To change a leaking inflatable arm, a technician takes off the removable half of the clamp that holds it at the shoulder. That half is wanted here, two a year. With the origin on the link's axis, x along the link and the parting face at y = 0, the fixed half has a bore of 52.5 mm radius and ears 7 mm thick, with M4 screws at x = -27 and 1, z = ±62. Between them lies a link of about 46 mm radius in 10 mm foam, whose rims leave x = -39 to 27 free. The part also guides two lines at x = -14, y = 71: a cord at z = 24, through a ceramic eyelet with a 5.9 mm shank, glued in, which it loads with about 60 N, and a 4 mm air tube at z = -24.

This half only closes the clamp and leads two lines; the fixed half carries the arm. So the wall can be 3.5 mm.

I print it solid in ABS, standing on its end, which lays the layers along the hoop pull of the squeezed foam. The bore repeats the fixed half's 52.5 mm radius and leaves the foam about 6.5 of its 10 mm. A length of 64 mm sits between the foam's rims with 1 mm at each end, so the rims also keep the arm from sliding.

The ears are 7 mm thick, like those they meet, and take plain 4.5 mm holes for screws and nuts. Two lugs, 6 mm thick and 11 mm wide, stand out to the lines. One has a 6 mm hole for the eyelet, the other a 5 mm hole in which the air tube can slide. The cord's lug has its root about 20 mm from its load. On a section of 6 by 11 mm the 60 N would make up to 20 MPa there, depending on the way they pull, and a sharp corner would about double that, while printed ABS breaks at about 30. A radius of 4 mm all round the root would still leave about 25 MPa, too near breaking for a pull that comes back with every move of the arm. So this lug also stands on a round foot, which widens from the lug's 6 mm at y = 64, just below the eyelet's mouth, to 14 mm at the wall, and runs into the wall with that radius. On the 14 mm the 60 N make about 5 MPa, and about 6 at the radius; the most is about 9, near y = 60, where the foot is still slim. Even so, this lug is the first place to look for cracks.

The part in CadQuery (millimetres):

```python
"""Cuff cap. The clamp's far half, which comes off to change the arm; its second lug holds the elbow's air tube."""

import cadquery as cq

AIR_TUBE = 4
LINER_R = 44.5
CUFF_R, CUFF_WALL = 52.5, 3.5  # squeezes the foam by 30 to 40% when its ears meet
CUFF_X = (-38, 26)
EAR_X, EAR_PITCH, EAR_Z, EAR_T, EAR_R = -13, 28, 62, 7, 7
EYE_X, EYE_Y, EYE_Z = -14, 71, 24  # tendon eyelets
LUG_R, LUG_T = 5.5, 6
FOOT_Y, FOOT_D = (44, 69), (18, 3)  # cone under the cord's lug, from inside the wall to inside the lug; it comes out of the lug's faces at y = 64, clear of the eyelet's mouth
LUG_BLEND = 4  # radius at the root of that foot
EYELET_D = 6
METRIC = {3: (3.4, 5.5, 3, 2.5), 4: (4.5, 7, 4, 3), 6: (6.6, 10, 6, 5)}
M4_CLEAR = METRIC[4][0]
EAR_SCREWS = [(EAR_X + dx, z) for dx in (-EAR_PITCH / 2, EAR_PITCH / 2) for z in (-EAR_Z, EAR_Z)]
lugs = [(EYE_Z, EYELET_D), (-EYE_Z, AIR_TUBE + 1)]

half = cq.Workplane("YZ").workplane(offset=CUFF_X[0]).circle(CUFF_R + CUFF_WALL).extrude(CUFF_X[1] - CUFF_X[0])
ears = (
    cq.Workplane("XZ")
    .center(EAR_X, 0)
    .rect(2 * (EAR_X - CUFF_X[0]), 2 * (EAR_Z + EAR_R))
    .extrude(EAR_T, both=True)
    .edges("|Y")
    .fillet(2 * EAR_R)
)
foot = cq.Workplane(
    obj=cq.Solid.makeCone(
        FOOT_D[0] / 2,
        FOOT_D[1] / 2,
        FOOT_Y[1] - FOOT_Y[0],
        pnt=cq.Vector(EYE_X, FOOT_Y[0], EYE_Z),
        dir=cq.Vector(0, 1, 0),
    )
)
half = half.union(ears).union(foot)
half = half.faces("%CONE").edges("<Y").fillet(LUG_BLEND)  # before the lug covers the cone

lug_plane = cq.Workplane("YZ").workplane(offset=EYE_X - LUG_T / 2)
for z, _ in lugs:
    half = half.union(
        lug_plane.center((EYE_Y + LINER_R) / 2, z)
        .slot2D(EYE_Y - LINER_R + 2 * LUG_R, 2 * LUG_R)
        .extrude(LUG_T)
    )

# keep the half above y = 0
half = half.cut(cq.Workplane("XZ").rect(4 * CUFF_R, 4 * CUFF_R).extrude(2 * CUFF_R))
half = half.cut(cq.Workplane("YZ").circle(CUFF_R).extrude(2 * CUFF_R, both=True))
for z, bore in lugs:
    half = half.cut(lug_plane.center(EYE_Y, z).circle(bore / 2).extrude(LUG_T))
half = half.cut(
    cq.Workplane("XZ").pushPoints(EAR_SCREWS).circle(M4_CLEAR / 2).extrude(1.5 * EAR_T, both=True)
)

result = half
```
